The canopy covers the battery of a racing quadcopter, gives it its looks and comes off by hand for every pack change. With x left and y aft of the craft's centre and z above the ground, the pack is 34 mm wide, from y = -40 to 36, its strap reaching z = 84. Side walls 2 mm thick, outer faces at x = ±21, offer a sill at z = 50 from y = -36 to -12; behind it they rise, to z = 72 at y = 20 and 75.7 at y = 61.5. A tail bracket has M2.5 threads at (±13, 58.5), top at z = 82.5. In front, the camera cage's roof ends at y = -53, its underside near z = 91; the cage is 23 mm wide where it passes the canopy's roof. The pack's leads run aft to a 16 x 8 mm plug at (0, 68.5), which must lift out with the canopy on. Front propellers of 63.5 mm radius at (±75, -76) reach z = 47.5 and bend upward in a flip. Plan for 10,000 a year.

A deep shell that is seen first and handled often suits ABS: it moulds cleanly, takes paint and survives knocks at a 1.6 mm wall. It is moulded black and painted outside.

For quick removal, a 10 mm wide tongue slides under the cage's roof, and two thumb screws hold the rear through 7 mm pads. Ribs inside the cheeks stand on the side walls' sills, so a push on the roof goes into the frame. A painted face shows sink marks where a rib is thicker than about 60% of its wall: 0.96 mm on the full 1.6 mm, 0.78 mm where the cheek's panel leaves 1.3 mm. Ribs of 1.2 mm at the foot with 0.5° of draft on each side would reach 1.7 mm at the top. So they are 0.65 mm at the foot with 0.25° on each side, which makes at most 0.78 mm behind the panel and 0.9 mm at the top; their grooves in the mould are polished along the draw. The four feet each bear on 1.2 mm of a side wall's thickness, 3.1 mm² in all, so a push of 50 N presses them with 16 MPa, where ABS yields near 40 MPa.

Over the front propellers the lower edge rises to z = 51.8, about 4 mm above the blades. A rear notch 18 mm wide leaves the leads and plug free, with 1 mm each side of the plug. Eleven 3 mm vents open the roof in front.

The flanks carry a raised triangle and shallow panels, so each needs a slide in the mould. The inside shoulders are rounded by 1.6 mm.

The model, in CadQuery:

```python
"""Canopy."""

import math
import cadquery as cq

M25_CLEAR = 2.7
SIDE_SILL = 50
WALL, DRAFT, SHUT_OFF = 1.2, 1, 5  # the tongue's wall; draft; lean of the bevel cutter's inner side, which lies within the rear notch and leaves no mark on the part
CANOPY_ROWS = [(-76, 85.3, 2.8), (-8, 93, 5.4), (68, 83.2, 2.8)]
CANOPY_TOP_HALF, CANOPY_HALF, CANOPY_HALF_AT, CANOPY_WALL = 16.4, 21, 72, 1.6
CANOPY_INNER_R = 1.6  # along both sides of each chamfer
CANOPY_OVER_BLADES = 51.8  # the lower edge where the front blades pass under it; they bend upward in a flip
CANOPY_EDGE = [(70, 77), (20, 72.5), (8, 72), (-15, SIDE_SILL), (-36, SIDE_SILL), (-38.5, CANOPY_OVER_BLADES), (-47.5, CANOPY_OVER_BLADES), (-55.5, 52.4), (-64, 58), (-73.3, 76.3), (-73.8, 87)]
CHEEK, CHEEK_BULGE, CHEEK_BEVEL = [(26, 69), (4, 80.6), (-21.7, 79), (-61, 37), (26, 37)], 2, 5.9
BEAD, BEAD_RISE, BEAD_W = [(-38.5, 75.3), (-65.5, 73), (-55.2, 54)], 0.5, 2.2  # the raised triangle on each flank
BEAD_BAR = [(-64, 74), (-76, 74.6), (-76, 70.8), (-62.8, 70.2)]
FLANK_PANEL, CHEEK_PANEL, PANEL_DEPTH = [(62, 76.6), (11.6, 81.2), (28.5, 71.7), (62, 71.7)], [(-5.7, 64.2), (-7.1, 67.8), (-19.1, 65.3), (-33, 52), (-21.3, 52)], 0.3
REAR_NOTCH_HALF, REAR_NOTCH_Y, REAR_NOTCH_R = 9, 14.5, 4
NOTCH_BEVEL_X, NOTCH_BEVEL_ROWS = 11.5, [(18.5, 2.8), (54, 1)]  # along the notch's sides: y, depth
CANOPY_TAIL = [(9, 66.5), (16.5, 63.5), (24, 61)]
FRONT_NOTCH_HALF, FRONT_NOTCH_Y = 13, -52
TONGUE_HALF, TONGUE_Y, TONGUE_TOP = 5, -56.5, 90.6
VENT_D, VENT_CHAMFER, VENT_Y, VENT_PITCH, VENT_ROW, VENT_COUNTS = 3, 0.5, -25, 6.6, 4.3, (3, 2, 1, 2, 3)
CANOPY_RIB_Y, CANOPY_RIB_T, CANOPY_RIB_H = (-20, -35), 0.65, 31  # thickness at the foot; stays within 60% of the wall, also behind the cheek's panel
THUMB_AT, THUMB_PAD_D, THUMB_PAD_Z = (13, 58.5), 7, (82.5, 85)


def tan(degrees):
    return math.tan(math.radians(degrees))


def both_sides(half):
    """A closed outline from its half on +x."""
    return [*half, *[(-x, y) for x, y in reversed(half) if x]]


def inset(points, d):
    """The outline with every side moved inward by d."""
    turn = math.copysign(1, sum(a[0] * b[1] - a[1] * b[0] for a, b in zip(points, points[1:] + points[:1])))
    moved = []
    for before, here, after in zip(points[-1:] + points[:-1], points, points[1:] + points[:1]):
        a = (cq.Vector(*here) - cq.Vector(*before)).normalized()
        b = (cq.Vector(*after) - cq.Vector(*here)).normalized()
        k = turn * d / (1 + a.dot(b))
        moved.append((here[0] - k * (a.y + b.y), here[1] + k * (a.x + b.x)))
    return moved


def loft(sections):
    """A faceted body through closed polygons."""
    wires = [cq.Wire.makePolygon(points, close=True) for points in sections]
    return cq.Workplane(obj=cq.Solid.makeLoft(wires, True))


def tiers(plane, points, steps):
    """A faceted body on an outline; each step is (height over the plane, inset)."""
    return loft([[plane.toWorldCoords((*p, h)) for p in inset(points, d)] for h, d in steps])


def across(points, half):
    """A (y, z) profile drawn from x = -half to half."""
    return cq.Workplane("YZ").polyline(points).close().extrude(half, both=True)


THUMB_SCREWS = [(x * THUMB_AT[0], THUMB_AT[1]) for x in (-1, 1)]


def canopy_side(wall):
    """The canopy's left wall as a plane with (y, z) on it, moved in by wall."""
    return cq.Plane(origin=(CANOPY_HALF - wall + CANOPY_HALF_AT * tan(DRAFT), 0, 0), xDir=(0, 1, 0), normal=(1, 0, tan(DRAFT)))


def canopy_body(wall, low=40, radius=0):
    """The canopy's faceted body before it is trimmed, moved in by wall and reaching down to low; radius rounds its shoulders."""
    side = lambda z: CANOPY_HALF + (CANOPY_HALF_AT - z) * tan(DRAFT)
    sections = []
    for y, top, chamfer_h in CANOPY_ROWS:
        half = [(CANOPY_TOP_HALF, top), (side(top - chamfer_h), top - chamfer_h), (side(low - 2 * wall), low - 2 * wall)]
        section = cq.Wire.makePolygon([(x, y, z) for x, z in inset(both_sides(half), wall)], close=True)
        if radius:
            section = section.fillet2D(radius, sorted(section.Vertices(), key=lambda v: v.Z)[2:])
        sections.append(section)
    cheek = tiers(canopy_side(wall), CHEEK, [(-CHEEK_BULGE / 4, -CHEEK_BEVEL / 4), (CHEEK_BULGE, CHEEK_BEVEL)])
    body = cq.Workplane(obj=cq.Solid.makeLoft(sections, True))
    return body.union(cheek.mirror("YZ", union=True), clean=False)


def roof_z(y):
    front, ridge, rear = CANOPY_ROWS
    end = rear if y > ridge[0] else front
    return ridge[1] + (end[1] - ridge[1]) * (y - ridge[0]) / (end[0] - ridge[0])


def along_notch(section):
    """A strip on each side of the rear notch; section gives its (x, height over the roof) for the bevel's depth."""
    strip = loft([[(x, y, roof_z(y) + z) for x, z in section(depth)] for y, depth in NOTCH_BEVEL_ROWS])
    return strip.mirror("YZ", union=True)


def notch_bevels():
    return along_notch(lambda depth: [(REAR_NOTCH_HALF, -depth), (NOTCH_BEVEL_X, 0), (NOTCH_BEVEL_X, 1), (REAR_NOTCH_HALF - 1 - (depth + 1) * tan(SHUT_OFF), 1), (REAR_NOTCH_HALF - 1, -depth)])


canopy = canopy_body(0)
raised = [(-BEAD_RISE, -0.3), (BEAD_RISE, 0.3)]
bead = (
    tiers(canopy_side(0), BEAD, raised)
    .union(tiers(canopy_side(0), BEAD_BAR, raised))
    .cut(tiers(canopy_side(0), BEAD, [(-1, BEAD_W + 0.6), (1, BEAD_W - 0.6)]))
)
canopy = canopy.union(bead.mirror("YZ", union=True))
for panel, rise in ((FLANK_PANEL, 0), (CHEEK_PANEL, CHEEK_BULGE)):
    recess = tiers(canopy_side(-rise), panel, [(-PANEL_DEPTH, 2 * PANEL_DEPTH), (PANEL_DEPTH / 2, -PANEL_DEPTH)])
    canopy = canopy.cut(recess.mirror("YZ", union=True))
canopy = canopy.cut(canopy_body(CANOPY_WALL, radius=CANOPY_INNER_R))

# The roof turns down along the rear notch
canopy = canopy.union(along_notch(lambda depth: [(REAR_NOTCH_HALF - 1, -depth - 0.8), (REAR_NOTCH_HALF + 1, -depth - 0.8), (NOTCH_BEVEL_X + 1, -CANOPY_WALL + 0.1), (REAR_NOTCH_HALF - 1, -CANOPY_WALL + 0.1)]))
canopy = canopy.cut(notch_bevels())

# Ribs inside the cheeks stand on the side plates
section = both_sides([(CANOPY_RIB_T / 2, SIDE_SILL - 1), (CANOPY_RIB_T / 2 + CANOPY_RIB_H * tan(0.25), SIDE_SILL + CANOPY_RIB_H)])
for rib_y in CANOPY_RIB_Y:
    rib = tiers(canopy_side(CANOPY_WALL), [(rib_y + y, z) for y, z in section], [(0, 0), (2 * CHEEK_BULGE, 0)]).intersect(canopy_body(CANOPY_WALL / 2))
    canopy = canopy.union(rib.mirror("YZ", union=True))
canopy = canopy.intersect(across([*CANOPY_EDGE, (CANOPY_EDGE[-1][0], 100), (CANOPY_EDGE[0][0], 100)], 30))

rear_notch = (
    cq.Workplane("XY")
    .polyline(both_sides([(REAR_NOTCH_HALF, REAR_NOTCH_Y), *CANOPY_TAIL, (CANOPY_TAIL[-1][0], 80)]))
    .close()
    .extrude(100)
    .edges("|Z and <Y")
    .fillet(REAR_NOTCH_R)
)
front_notch = (
    cq.Workplane("XY")
    .polyline(both_sides([(FRONT_NOTCH_HALF, FRONT_NOTCH_Y), (FRONT_NOTCH_HALF, -72.5), (FRONT_NOTCH_HALF + 4, -76.5)]))
    .close()
    .extrude(100)
)
canopy = canopy.cut(rear_notch).cut(front_notch)

for row, count in enumerate(VENT_COUNTS):
    y = VENT_Y - row * VENT_ROW
    canopy = (
        canopy.copyWorkplane(cq.Workplane("XY", origin=(0, y, roof_z(y) + VENT_CHAMFER)))
        .rarray(VENT_PITCH, 1, count, 1)
        .cskHole(VENT_D, VENT_D + 4 * VENT_CHAMFER, 90, depth=2 * CANOPY_WALL)
    )

# The tongue slides under the cage's roof
root, foot = FRONT_NOTCH_Y + WALL, TONGUE_TOP - 3.2
canopy = canopy.union(across([(root, foot), (root, TONGUE_TOP), (TONGUE_Y, TONGUE_TOP), (TONGUE_Y, TONGUE_TOP - WALL), (FRONT_NOTCH_Y, TONGUE_TOP - WALL), (FRONT_NOTCH_Y, foot)], TONGUE_HALF))

thumb_plane = cq.Workplane("XY", origin=(0, 0, THUMB_PAD_Z[0]))
canopy = canopy.union(thumb_plane.pushPoints(THUMB_SCREWS).circle(THUMB_PAD_D / 2).extrude(THUMB_PAD_Z[1] - THUMB_PAD_Z[0], combine=False))
canopy = canopy.cut(thumb_plane.pushPoints(THUMB_SCREWS).circle(M25_CLEAR / 2).extrude(5, combine=False))

result = canopy
```
